Mock blood comes into our heart simulator through a short soft chamber behind the atrium. Please design that chamber.

Datum is the centre of the atrium's end face, z along the axis and away from the atrium. The atrium ends in a silicone cuff with a bore of 41 mm, 5 mm deep and 43 mm outside; bond into it. The supply hose arrives from the side as a silicone sleeve 29 mm across. Its axis crosses ours at z = 31 and makes 108° with +z, so it leans toward the atrium. The sleeve's end lies 21 mm from our axis, measured along the sleeve, and it has to be bonded in there.

A foam pad carries the chamber from below, 21.5 mm under the axis, from z = 32.5 to 57.5. Nothing else connects, so the far end is shut. Pressure is up to 28 mmHg. We make 5 a year.

Both pieces that are bonded to this chamber are silicone, so it is silicone too, which takes the same adhesive. A main core and a branch core between two mould halves give the crossing bores in one casting, with no seam between tube and branch.

The body is 43 mm across, flush with the atrium's cuff and resting on the pad, and 58 mm long, so it reaches just past the pad. Its wall is 2.5 mm: this piece isn't squeezed by muscles and should keep its shape under the hose. A spigot 41 mm across and 5 mm long fills the cuff, with 1.5 mm of wall round the 38 mm bore. The far end is shut by 2.5 mm.

The branch is 33 mm outside with a 29 mm bore, and ends 38 mm from the axis. The sleeve starts at 21 mm, so 17 mm of it is bonded, but only 13 mm on the side toward the atrium, where the lean brings its edge up to 3.5 mm into the main bore. A 2 mm blend where branch and body meet keeps a tug on the hose from tearing the corner.

The model, in build123d:

```python
"""Inlet cylinder. Shut at its far end; the flow comes in by the side branch."""

import math
from build123d import *

MEMBRANE = 1
INLET_D = 43
INLET_L = 58
INLET_WALL = 2.5
INLET_SPIGOT = 5
BRANCH_AT = 31
BRANCH_ANGLE = 108
BRANCH_D = 33
BRANCH_L = 38
BRANCH_BLEND = 2
CUFF_D = 29
ABOVE, BELOW = (Align.CENTER, Align.CENTER, Align.MIN), (Align.CENTER, Align.CENTER, Align.MAX)
Y = Vector(0, 1, 0)


def sin(degrees):
    return math.sin(math.radians(degrees))


def cos(degrees):
    return math.cos(math.radians(degrees))


BRANCH = Plane((0, 0, BRANCH_AT), Y, (sin(BRANCH_ANGLE), 0, cos(BRANCH_ANGLE)))

with BuildPart() as inlet:
    Cylinder(INLET_D / 2, INLET_L, align=ABOVE)
    fillet(inlet.edges().group_by(Axis.Z)[-1], 1)
    Cylinder(INLET_D / 2 - MEMBRANE, INLET_SPIGOT, align=BELOW)
    with Locations(BRANCH):
        Cylinder(BRANCH_D / 2, BRANCH_L, align=ABOVE)
    fillet(inlet.edges().filter_by(GeomType.BSPLINE), BRANCH_BLEND)
    with Locations(BRANCH):
        Cylinder(CUFF_D / 2, BRANCH_L, align=ABOVE, mode=Mode.SUBTRACT)
    with Locations((0, 0, INLET_L - INLET_WALL)):
        Cylinder(INLET_D / 2 - INLET_WALL, INLET_L + INLET_SPIGOT, align=BELOW, mode=Mode.SUBTRACT)

result = inlet.part
```
